- Decorative face of a ukulele's head, glued over a mahogany core 12 mm thick.
- Datum: the nut's back edge on the centre line, with y along the head's face.
- The core's half-outline starts 18.9 mm wide at the nut, passes (26, 20) and (30, 111), peaks at (16.5, 117) and dips to 113.8 on the centre line.
- Tuner posts stand at (±17, 40) and (±18, 78). Each turns in a bushing pressed into an 8 mm hole from the front, 7 mm deep, with a flange 1.5 mm thick.
- The posts' string waist begins 16.5 mm above the core's back, and the flange must stay below it.
- The nut's back face leans 14° from square to the head.
- Each post pulls sideways with 67.5 N.
- 3,000 a year.

The posts set the limit: 16.5 − 12 − 1.5 leaves 3 mm for the veneer. At 2 mm, the flange stays 1 mm below the string waist, and the sheet is thick enough to be routed and sanded without breaking through.

Maple is pale against the mahogany, and hard enough for the flanges to sit on. The bushing's first 2 mm lie in the veneer, which shares the side load with the core.

The outline and the four 8 mm holes are routed together from flat stock. Pegs in the clamping caul line the holes up with those in the core.

The end at the nut is cut square, which keeps all the work in one direction. Against the leaning nut this leaves a wedge 0.5 mm wide at the surface, accepted to save a bevel cut.

CAD program (FreeCAD, mm):

```python
"""Head veneer."""

import math

import FreeCAD as App
import Part
from FreeCAD import Vector

SCALE = 511
BODY_FRET = 14
NUT_Y = SCALE * (1 - 2 ** (-BODY_FRET / 12))
NUT_W = 38
BOARD_END_W = 51
BOARD_L = 348
NUT_T = 4
HEAD_Y = NUT_Y + NUT_T
HEAD_VENEER_T = 2
SHOULDER, HEAD_CORNER, HEAD_PEAK = (26, 20), (30, 111), (16.5, 117)
SHOULDER_R, CORNER_SAG, CREST_SAG = 8, 0.7, 3.2
POSTS = [(-17, 40), (-18, 78), (18, 78), (17, 40)]  # from the D string to the E string
POST_HOLE_D = 8
TAPER = (BOARD_END_W - NUT_W) / 2 / BOARD_L


def half_width(y):
    return NUT_W / 2 + (NUT_Y - y) * TAPER


def sagitta_arc(start, end, sag):
    """Arc from start to end that bows to the left of its chord by sag."""
    chord = end - start
    left = Vector(-chord.y, chord.x, 0).normalize()
    return Part.Arc(start, (start + end) * 0.5 + left * sag, end).toShape()


def head_outline():
    foot = half_width(HEAD_Y)
    flare = SHOULDER[0] - foot
    flare_r = (flare**2 + SHOULDER[1] ** 2) / (2 * flare)  # leaves the nut along y
    flare_sag = flare_r - math.sqrt(flare_r**2 - (flare**2 + SHOULDER[1] ** 2) / 4)

    right = [Vector(x, y, 0) for x, y in ((foot, 0), SHOULDER, HEAD_CORNER, HEAD_PEAK)]
    left = [Vector(-p.x, p.y, 0) for p in right]
    crest = Vector(0, HEAD_PEAK[1] - CREST_SAG, 0)
    return Part.Wire([
        Part.LineSegment(left[0], right[0]).toShape(),
        sagitta_arc(right[0], right[1], flare_sag),
        Part.LineSegment(right[1], right[2]).toShape(),
        sagitta_arc(right[2], right[3], CORNER_SAG),
        Part.Arc(right[3], crest, left[3]).toShape(),
        sagitta_arc(left[3], left[2], CORNER_SAG),
        Part.LineSegment(left[2], left[1]).toShape(),
        sagitta_arc(left[1], left[0], flare_sag),
    ])


veneer = Part.Face(head_outline()).extrude(Vector(0, 0, HEAD_VENEER_T))
shoulders = [
    e for e in veneer.Edges
    if all(abs(v.Y - SHOULDER[1]) < 0.1 for v in e.Vertexes)
]
veneer = veneer.makeFillet(SHOULDER_R, shoulders)

# the clamping caul's pegs line its holes up with the head's
holes = [
    Part.makeCylinder(POST_HOLE_D / 2, HEAD_VENEER_T + 2, Vector(x, y, -1))
    for x, y in POSTS
]
veneer = veneer.cut(holes)

result = veneer
Part.show(result)
```
